Under a cabinet heater hangs a disc thermostat that must feel the incoming air while its 230 V tabs stay out of a finger's reach; this part holds and guards it, 30,000 times a year. With the thermostat's axis at x = y = 0 and the foot's underside at z = 0, the thermostat has its sensing face at z = −19, a brim 17 mm across and 1.5 mm thick, a body 15 mm across and 11 mm high, a central rib to 12.5 mm, and two upright tabs 4.8 mm wide at y = ±6 that reach 20 mm above the face. The foot's floor is 1.7 mm thick with an opening 16.6 mm wide, open to the front, from a back wall at x = −10.1 to a cover that closes it at x = 4.5, and a fixed tongue, y = ±9.3 and z = −21.3 to −1.7, shuts off the rear at x = −10.9 to −8.7. A stem of the same thickness, y = ±6.5, joins the tongue to the foot and reaches up to z = 2.

The foot's tongue shuts the rear, so the cap can be open there and slide over the thermostat from the front.

The box is 22 × 22 mm and 23 mm high, with 1.5 mm walls. Six slots in each of three faces, 1.4 mm wide, let air to the disc and keep fingers out.

Rails under, beside and over the thermostat hold it, and a stop in front sets its depth. They touch little of it, so air gets round the disc.

A neck, grooved on both sides for the 1.7 mm floor, slides into the foot's opening and hangs the cap there. It rises round the tabs and walls them off from the cover's seam.

PC V0 is tough and flame-retardant. It is injection moulded: the core leaves by the open back, and two slides form the side slots and grooves.

The part in CadQuery (millimetres):

```python
"""Thermostat cap. Built about the thermostat's axis, with z = 0 at the box's underside, 23 mm below the foot's. The thermostat slides in from behind."""

import cadquery as cq

FOOT_Z = 23
PLATE = 2.4
WALL = 1.7
PLAY = 0.2
DRAFT = 0.5
SEAM_X = 17
CAP = 22
CAP_X = 12.5
CAP_WALL = 1.5
CAP_PITCH, CAP_SLOT, FRONT_SLOTS, SIDE_SLOTS = 3, 1.4, 14, (12, 10, 9.5, 9.5, 10, 12)
NECK, THROAT, DISC_Z = 16.4, 13.4, 4
STAT_D = 15
STAT_H = 11
STAT_RIB = 12.5
STAT_TAB_W = 4.8


def span(x, u0, u1, v0, v1):
    """A rectangle between bounds, on the YZ plane at x."""
    return (
        cq.Workplane("YZ", origin=(x, 0, 0))
        .moveTo((u0 + u1) / 2, (v0 + v1) / 2)
        .rect(abs(u1 - u0), abs(v1 - v0))
    )


def cap_room():
    room = span(
        -CAP / 2, CAP_WALL - CAP / 2, CAP / 2 - CAP_WALL, CAP_WALL, FOOT_Z - CAP_WALL
    ).extrude(CAP - CAP_WALL, taper=DRAFT)
    throat = span(-CAP / 2, -THROAT / 2, THROAT / 2, CAP / 2, FOOT_Z + 4).extrude(
        CAP / 2 + STAT_TAB_W / 2 + 2 * PLAY, taper=DRAFT
    )
    return room.union(throat)


inner = CAP / 2 - CAP_WALL
places = [(i - 2.5) * CAP_PITCH for i in range(len(SIDE_SLOTS))]

cap = (
    span(-CAP / 2, -CAP / 2, CAP / 2, 0, FOOT_Z)
    .extrude(CAP, taper=DRAFT)
    .edges(">X or (<X and |Z)")
    .fillet(0.9)
)

# neck, grooved for the foot's floor; it walls the live tabs off from the cover's seam
cap = cap.union(
    span(
        PLATE + 0.1 - CAP_X, -NECK / 2 - 1.3, NECK / 2 + 1.3, FOOT_Z - 1, FOOT_Z + WALL + 1.6
    ).extrude(SEAM_X - PLAY - PLATE - 0.1, taper=DRAFT)
)
for s in (-1, 1):
    cap = cap.cut(
        span(0, s * NECK / 2, s * CAP, FOOT_Z - PLAY, FOOT_Z + WALL + 0.05).extrude(CAP, both=True)
    )
cap = cap.cut(cap_room())

# rails under, beside and over the thermostat
rails = [(-0.7, 0.7, DISC_Z + STAT_RIB + PLAY, FOOT_Z - 1)]
for s in (-1, 1):
    rails.append((s * (CAP_PITCH - 0.7), s * (CAP_PITCH + 0.7), 1, DISC_Z))
    rails.append(
        (s * (STAT_D / 2 + PLAY), s * (inner + 0.5), max(SIDE_SLOTS) + 0.7, max(SIDE_SLOTS) + 2.2)
    )
for rail in rails:
    cap = cap.union(span(inner, *rail).extrude(-STAT_D, taper=DRAFT))

# stop before it
cap = cap.union(
    span(inner, -0.6, 0.6, DISC_Z + STAT_H - 3, DISC_Z + STAT_RIB + 1).extrude(
        STAT_D / 2 + PLAY - inner
    )
)

cap = cap.cut(
    cq.Workplane("YZ", origin=(CAP / 2, 0, 0))
    .pushPoints([(y, 0) for y in places])
    .slot2D(2 * FRONT_SLOTS, CAP_SLOT, 90)
    .extrude(-CAP_WALL - 0.4)
)
for s in (-1, 1):
    for x, high in zip(places, SIDE_SLOTS):
        cap = cap.cut(
            cq.Workplane("XZ", origin=(x, -s * CAP / 2, 0))
            .slot2D(2 * high, CAP_SLOT, 90)
            .extrude(-s * (CAP_WALL + 0.4))
        )

result = cap
```
